This shaft brings a camera lift's torque out of a sealed hood, 150 a year. Measure from the hood's middle; both sides are alike.

Inside, a steel crank with a 15 bore and a 5 mm keyway covers 0 to 13.9. Bronze bushes of 15 run from 16.5 to 24.5, and spring-energised PTFE lip seals for 15 from there to 30.5. The hood ends at 31. After a 1.2 thrust washer, a 7 mm aluminium arm with an 11 mm square hole sits from 32.3 to 39.3, held by an M5 screw and washer in the shaft's end.

When the crank hangs straight down, with its keyway on the lower side, the arms' squares must stand 36° from it. The swing is 35° either way. Torque at the crank is 15 N m, 30 at peak, shared by two arms. Outside is sewage, down to 10 m deep.

Sewage reaches the ends and lip seals run on the middle, so I choose 316, turned from cold-drawn bar. PTFE lips would wear a groove in bare 316, so the round is ground to 14.92 and hard-chromed up to a running fit in the bushes.

The keyseat is 25 long, nearly the crank's width, and 3 deep. At 30 N m the key carries 4,000 N on 20 × 2 mm, or 100 MPa.

Each end is milled to a 10.93 square, turned 36° from the key. The shaft also goes in end for end, and the arms then stand 18° wrong, so a punch dot 1 across marks the face of the program's +z end, in line with the key: with the dot toward you and the key down, the arms must rise to the left. A key in a 7 mm aluminium arm would be too short. The square spreads the arm's 15 N m over four faces at about 65 MPa, and its shoulder at 32.3 locates the arm.

That shoulder is sharp, stands 2 mm above the flats and has no lead-in, so it would cut the PTFE lips as the seals go on. So I have them fitted over a thin sleeve with a tapered nose, 15 bore and 0.2 wall, that covers the square and reaches in to the bush at 24.5; it is drawn off once they are home.

The shaft is 78 long, so each end stops 0.3 inside the arm's face and the washer clamps the arm, not the shaft. The M5 threads are 10.5 deep.

The part in CadQuery (millimetres):

```python
"""Lift shaft. A key takes the crank's torque, and squares pass it to the upper arms."""

import cadquery as cq

KEY = 5
ARM_T = 7
LIFT_REST = 1
LIFT_RANGE = 70
LIFT_MIDDLE = LIFT_REST + LIFT_RANGE / 2
UPPER_X = 32.3
SHAFT_D = 15
SQUARE = 11
SHAFT_GROUND = SHAFT_D - 0.08  # the lift shaft before its hard chrome, which brings it to 15 e7
CRANK_KEY_L = 25
DOT_D, DOT_R = 1, 4.6  # punch dot on the +z end, in line with the key; seen from there with the key down, the arms rise to the left


def keyseat(z, length, width, shaft_d):
    """A closed keyway (P9) on the +x side of a shaft."""
    half = width / 2 - 0.015
    return (
        cq.Workplane("YZ", origin=(shaft_d / 2 - 0.6 * width, 0, z))
        .slot2D(length, 2 * half, 90)
        .extrude(2 * width)
    )


SHAFT_END = UPPER_X + ARM_T - 0.3
LIFT_SHAFT = [(r, s * z) for s in (-1, 1) for r, z in [(0, SHAFT_END - 13), (2.1, SHAFT_END - 13), (2.1, SHAFT_END - 10.5), (2.5, SHAFT_END - 10.5), (2.5, SHAFT_END), (SHAFT_GROUND / 2 - 0.5, SHAFT_END),
                                                       (SHAFT_GROUND / 2, SHAFT_END - 0.5)][::-s]]

half = SQUARE / 2 - 0.035
shaft = cq.Workplane("XZ").polyline(LIFT_SHAFT).close().revolve(360, (0, 0, 0), (0, 1, 0))
for s in (1, -1):  # the shoulders are sharp, so the seals go on over a thin sleeve
    flats = (
        cq.Workplane("XY", origin=(0, 0, s * UPPER_X))
        .transformed(rotate=(0, 0, -LIFT_MIDDLE))
        .circle(SHAFT_D)
        .rect(2 * half, 2 * half)
        .extrude(s * ARM_T)
    )
    shaft = shaft.cut(flats)
shaft = shaft.cut(keyseat(0, CRANK_KEY_L, KEY, SHAFT_D))
dot = cq.Solid.makeCone(0, DOT_D / 2, DOT_D / 2, pnt=cq.Vector(DOT_R, 0, SHAFT_END - DOT_D / 2))
shaft = shaft.cut(cq.Workplane(obj=dot))

result = shaft
```
